- Purpose: to mark the home angle of a robot's turning drum by passing through a slotted optical switch.
- Datum: the drum's axis, and the flat floor inside the drum.
- A window 36 mm wide goes through the drum's wall, which lies between 40 and 49 mm radius. The floor continues through it. In the floor are two M3 threads at 45 mm radius, 8 mm apart across the radius.
- The switch stands still outside the drum. Its slot opens toward the axis, from 56 mm radius to a floor at 64 mm. It is 6 mm high, centred 0.5 mm above the drum's floor.
- The drum turns 380 degrees, at up to 360 degrees a second, and must never touch the switch.
- The flag bears no outside load.
- The space is dry and below the tool's deck.
- 200 a year are wanted.

The switch's slot is level with the drum's floor, so the flag can be a flat piece lying on that floor and reaching out through the window. It is laser-cut from 1 mm stainless, with no bend whose angle could put the blade out of the slot. Tumbling removes the burrs.

At 1 mm thick, it lies exactly on the slot's mid-height, with 2.5 mm free above and below. The blade reaches 63 mm radius. That puts 7 mm of it in the slot and keeps its corners about 1 mm from the slot's floor as they sweep past.

The blade is 6 mm wide. The foot behind it is 10 × 18 mm, which takes both screws across the radius, so the blade cannot swing about one of them. The foot's outer corners stay within 51 mm radius, about 5 mm short of the switch.

The part in FreeCAD (millimetres):

```python
"""Theta flag. It lies on the drum's floor at z = 0; the drum's axis is at x = -45, and the blade points to +x."""

import FreeCAD as App
import Part
from FreeCAD import Vector

SPINE_Y = -104
BLOCK_H = 16
PLATE_T = 12
PLATE_Y = SPINE_Y + BLOCK_H
PLATE_FACE = PLATE_Y + PLATE_T
FLAG_W = 16
FLAG_T = 1
SPACER_T = 8  # under the theta home switch
DRUM_CIRCLE = 90
CLEAR = {2: 2.4, 2.5: 2.9, 3: 3.4, 4: 4.5, 5: 5.5, 8: 9}
THETA_FLAG_SCREW_D = 3
THETA_FLAG_SCREW_LENGTH = 6
THETA_FLAG_SCREWS = [(0, -4), (0, 4)]


def drill(part, points):
    """Clearance holes for the theta flag screws."""
    holes = [
        Part.makeCylinder(
            CLEAR[THETA_FLAG_SCREW_D] / 2, THETA_FLAG_SCREW_LENGTH, Vector(x, y, FLAG_T), Vector(0, 0, -1)
        )
        for x, y in points
    ]
    return part.cut(holes)


def oblong(x, y, r):
    box = Part.makeBox(x[1] - x[0], y[1] - y[0], FLAG_T, Vector(x[0], y[0], 0))
    corners = [e for e in box.Edges if e.BoundBox.ZLength > FLAG_T / 2]
    return box.makeFillet(r, corners)


flag = oblong((-5, 5), (-FLAG_W / 2 - 1, FLAG_W / 2 + 1), 2)
tongue = oblong((0, -PLATE_FACE - SPACER_T - DRUM_CIRCLE / 2 - 5), (-3, 3), 1)
p = flag.fuse(tongue).removeSplitter()
p = drill(p, THETA_FLAG_SCREWS)

result = p
Part.show(result)
```
